The stator of a tilt motor slides into its housing against a shoulder, and something has to keep it there. The motor gives 25 N m at peak.

From the stator's outer end face, outward positive: the stack is Ø159.96; its winding stands out to +8, up to Ø150, and its lead must get out. The housing's bore is Ø160 and ends at +6. Its rim is Ø178 outside, with six M4 holes tapped 9 deep on Ø169, the first at 30°.

The force must go into the stack and never into the winding, and no tolerance may leave the stator loose. Inside a closed arm, -25 to +70 °C; 60 a year.

The only metal to press on is the edge of the stack outside the winding, so this is a ring with a nose. It is turned from 6061 tube, drilled and anodised.

The nose is Ø159.96 outside and Ø154 inside, which puts an edge on the stack, 2 mm wide between its 0.5 mm chamfers, and leaves 2 mm round the winding. It is 6.5 mm long where the housing is 6 deep. The flange therefore stands 0.5 mm off the rim, and the screws always pull on the stator. The open bore lets the lead out.

The flange is Ø178, like the housing, and 5 mm thick. At radius 80 the 25 N m is 312 N. With friction of 0.15 at both ends of the stack, about 1.04 kN of clamping holds it, or 174 N a screw, which is little for M4.

The model, in build123d:

```python
"""Stator clamp."""

import math
from typing import NamedTuple
from build123d import *

PILOT_PLAY = 0.04
CLAMP_GAP = 0.5  # under the flange, so that the nose bears on the stator
LEAD_IN = 0.5
HOLE_CHAMFER = 0.3
GROOVE_DEPTH = 2
PITCH = {3: 0.5, 4: 0.7, 5: 0.8, 6: 1, 8: 1.25, 10: 1.5}
CLEARANCE = {3: 3.4, 4: 4.5, 5: 5.5, 6: 6.6, 8: 9, 10: 11}
COUNTERBORE = {4: 8, 5: 9.5, 6: 11}


class Motor(NamedTuple):
    """A frameless torque motor: diameters from the outside in, the stack's length, and its torques in N m."""
    d: float
    stator_bore: float
    rotor_d: float
    bore: float
    stack: float
    rated: float
    peak: float


TILT_MOTOR = Motor(160, 116, 114, 84, 30, 10, 25)
STATOR_SHOULDER = 3
MOTOR_WALL = 9
TILT_STATOR = 258
STATOR_CLAMP_NOSE = 6
STATOR_CLAMP_T = 5
FLIP = Rot(180, 0, 0)


def level(z):
    return Plane.XY.offset(z)


def polar(r, angle):
    return r * math.cos(math.radians(angle)), r * math.sin(math.radians(angle))


def ring(d, count, start=0):
    """Places evenly spaced on a circle of diameter d."""
    return [polar(d / 2, start + 360 * k / count) for k in range(count)]


def outline(points, plane=Plane.XZ):
    """A sketch of straight lines through the points."""
    with BuildSketch(plane) as sketch:
        with BuildLine():
            Polyline(*points, close=True)
        make_face()
    return sketch.sketch


class Holes(NamedTuple):
    """A pattern of equal holes that start in a face and run depth along its normal (against it, if negative)."""
    face: Plane
    places: list
    depth: float
    d: float
    kind: str = "plain"
    blind: bool = False
    sink_d: float = 0
    sink: float = 0

    @property
    def seats(self):
        """The mouth of each hole, z pointing out of the metal."""
        return [self.face.location * Pos(x, y) * (FLIP if self.depth > 0 else Location()) for x, y in self.places]

    @property
    def drill_d(self):
        return {"tapped": round(self.d - PITCH.get(self.d, 0), 1), "reamed": round(self.d - 0.2, 1)}.get(self.kind, self.d)

    @property
    def drill_depth(self):
        return abs(self.depth) + self.blind * (2.5 * PITCH[self.d] if self.kind == "tapped" else 1)


def clear(face, places, depth, m, sink=0):
    """Clearance holes that start at the seat of the screw's head, which may lie at the bottom of a counterbore."""
    return Holes(face, places, depth, CLEARANCE[m], sink_d=COUNTERBORE[m] if sink else 0, sink=sink)


def hole_shape(holes):
    """The metal that one hole takes away, below its mouth at the origin."""
    r, depth, core = holes.d / 2, abs(holes.depth), holes.drill_d / 2
    if holes.sink:
        wall = [(0, holes.sink), (holes.sink_d / 2, holes.sink), (holes.sink_d / 2, 0), (r, 0)]
    elif holes.kind == "plain":
        wall = [(0, 0), (r, 0)]
    else:
        bevel = holes.sink_d / 2 - r if holes.kind == "countersunk" else HOLE_CHAMFER
        wall = [(0, 0), (r + bevel, 0), (r, -bevel)]
    point = core / math.tan(math.radians(59))
    floor = [(core, -depth), (core, -holes.drill_depth), (0, -holes.drill_depth - point)] if holes.blind else [(0, -depth)]
    with BuildPart() as shape:
        revolve(outline([*wall, (r, -depth), *floor]), Axis.Z)
    return shape.part


def drill(*patterns):
    """Cuts hole patterns into the part that is being built."""
    for holes in patterns:
        shape = hole_shape(holes)
        add([seat * shape for seat in holes.seats], mode=Mode.SUBTRACT)


class Turned(NamedTuple):
    """A turned piece along its joint's axis. Steps are (diameter, where it ends); grooves are (root diameter, start, width);
    ramps are the long lead-ins for seals, as (diameter, station): (radius, length)."""
    start: float
    outside: tuple
    inside: tuple
    grooves: tuple = ()
    ramps: dict = {}

    @property
    def place(self):
        return Pos(0, 0, self.start)

    def face(self, station):
        return level(station - self.start)

    def contour(self, side):
        """(radius, z) along the outside (1) or the bore (-1), with a lead-in on every edge."""
        steps = self.outside if side > 0 else self.inside
        starts = [self.start, *(end for _, end in steps)]
        points = []
        for k, (d, end) in enumerate(steps):
            low, high, r = starts[k] - self.start, end - self.start, d / 2
            free_low = k == 0 or side * (d - steps[k - 1][0]) > 2 * LEAD_IN
            free_high = k == len(steps) - 1 or side * (d - steps[k + 1][0]) > 2 * LEAD_IN
            (low_r, low_z), (high_r, high_z) = (self.ramps.get((d, station), (LEAD_IN, LEAD_IN)) for station in (starts[k], end))
            points += [(r - side * low_r, low), (r, low + low_z)] if free_low else [(r, low)]
            points += [(r, high - high_z), (r - side * high_r, high)] if free_high else [(r, high)]
        return points

    def section(self):
        with BuildSketch(Plane.XZ) as half:
            add(outline(self.contour(1) + self.contour(-1)[::-1], Plane.XY))
            for root, start, width in self.grooves:
                with Locations((root / 2, start - self.start)):
                    Rectangle(GROOVE_DEPTH + LEAD_IN, width, align=Align.MIN, mode=Mode.SUBTRACT)
        return half.sketch


def turned(shape, *patterns):
    with BuildPart() as piece:
        revolve(shape.section(), Axis.Z)
        drill(*patterns)
    return piece.part


TILT_BODY_D = TILT_MOTOR.d + 2 * MOTOR_WALL
TILT_STATOR_END = TILT_STATOR + TILT_MOTOR.stack
MOTOR_HOUSING_END = TILT_STATOR_END + STATOR_CLAMP_NOSE
CLAMP_SEAT = MOTOR_HOUSING_END + CLAMP_GAP
STATOR_CLAMP = Turned(
    TILT_STATOR_END, ((TILT_MOTOR.d - PILOT_PLAY, CLAMP_SEAT), (TILT_BODY_D, CLAMP_SEAT + STATOR_CLAMP_T)),
    ((TILT_MOTOR.d - 2 * STATOR_SHOULDER, CLAMP_SEAT + STATOR_CLAMP_T),))
STATOR_PLACES = ring(TILT_MOTOR.d + MOTOR_WALL, 6, 30)
STATOR_CLAMP_HOLES = clear(STATOR_CLAMP.face(CLAMP_SEAT + STATOR_CLAMP_T), STATOR_PLACES, -STATOR_CLAMP_T, 4)

result = turned(STATOR_CLAMP, STATOR_CLAMP_HOLES)
```
